- Holds one end of a 16 mm slide rod on which a burner box moves by hand. It is also the box's end stop.
- Datum: the rod's axis at its end face, which has an M6 thread; x right, z up.
- The part joins the end of a 4 mm folded strip. The strip's upper face rises at 45 degrees from (98, −14) to (61, 23).
- A frame tube lies under the strip: top at z −18, inner face at x 90.
- The box's slider, 38 wide with its underside at z −18, is bored 28 for ball bushes that sit 1 inside its ends. It must strike the part squarely round the rod.
- The box's floor passes at z 42.
- Loads: 200 N down at the rod; 100 N along it when the box is pushed to its stop.
- Near burners, with fat spray.
- Two to a machine, 300 a year.

Rod end and strip end lie in one plane, so a flat plate joins them. It is laser-cut from 3 mm 304 and welded across the strip's end.

From a rounded nose at the rod it widens a little toward the strip, where its edge follows the 45 degree slope and gives a long weld. There it is 39 high and 61 from the rod. The weight causes 200 × 61 / 760 = 16 MPa.

The stop load decides the thickness, as it bends the plate the weak way: 100 × 61 / 58.5 = 104 MPa if one bracket takes it all. In 2 mm that would be 235 MPa, over the yield of 304.

The stop decides the size of the nose. The slider's end face begins 14 from the rod's axis, outside the bore, so with a nose that ended at 14 on the free side nearly all the contact would be on the strip's side. The nose therefore reaches 19 from the axis on the free side, flush with the slider, and 18 above and below it, with its corners rounded 12. So the slider strikes it all round the bore.

A 6.6 mm hole lets the M6 screw settle, so the rod can be lined up before tightening. The lower corner stays 1 above the frame tube.

The part in CadQuery (millimetres):

```python
"""Right bracket."""

import cadquery as cq

CLEAR = {3: 3.4, 4: 4.5, 5: 5.5, 6: 6.6, 8: 9, 10: 11}

UPPER_TOP = 228
ROD_X = (-250, 262)
ROD_Z = 246
BRACKET_T = 3


def make_right_bracket():  # its nose meets the slider's end face all round the bore
    x = ROD_X[1]
    corners = [(x - 19, ROD_Z - 18), (356, UPPER_TOP + 1), (358, UPPER_TOP + 5), (323, 268), (x - 19, ROD_Z + 18)]
    return (
        cq.Workplane("XZ", origin=(-x, 0, -ROD_Z))
        .polyline(corners)
        .close()
        .moveTo(x, ROD_Z)
        .circle(CLEAR[6] / 2)
        .extrude(-BRACKET_T)
        .edges("|Y and <X")
        .fillet(12)
        .edges("|Y and >Z")
        .fillet(2)
    )


result = make_right_bracket()
```
